Two battery packs of 3.5 kg each lie side by side on a metal tray in a drone. Something soft must lie between them and the tray.
- Packs: 65 × 205 mm, edges rounded to 8 mm, centred 34 mm either side of the tray's middle. Their undersides are 3 mm above the tray.
- Tray: flat, with upturned ends whose inner faces are 105.5 mm from the middle, and three 48 mm round windows at 0 and ±64 mm along it.
- Four screw heads, 5.7 mm across and 1.65 mm high, stand on the tray at ±36 mm across and ±64 mm along. They must never touch a pack.
- Straps pass through slots that begin 53.5 mm from the middle on each side.
- Load: both packs at 3.8 g, 261 N.
- Damp air; 120 a year.

Closed-cell foam cushions the packs and takes up no water. A flat sheet needs only a laser, so there is no tool to pay for.

The pad fills the 3 mm gap and measures 104 × 199 mm. Its sides stop 1.5 mm short of the strap slots, and its ends 6 mm short of the upturned ends, clear of their bends. The corners are rounded to 6 mm.

Holes of 8 mm let the pad lie flat round the screw heads, which stay 1.35 mm below the packs before the foam gives. Less the rounded pack edges, the windows and the holes, about 13,000 mm² bears. The 261 N then press with 20 kPa, which calls for a fairly firm grade.

CAD program (CadQuery, mm):

```python
"""Battery pad."""

import cadquery as cq

PACK = (65, 205, 118)
PAD = 3
BATTERY_TRAY_HALF = 52


def corners(x, y):
    return [(i * x, j * y) for j in (-1, 1) for i in (-1, 1)]


BATTERY_TRAY_SEATS = corners(36, 64)

result = (
    cq.Workplane("XY")
    .rect(2 * BATTERY_TRAY_HALF, PACK[1] - 6)
    .extrude(PAD)
    .edges("|Z")
    .fillet(6)
    .faces(">Z")
    .workplane(origin=(0, 0, PAD))
    .pushPoints(BATTERY_TRAY_SEATS)
    .hole(8)
)
```
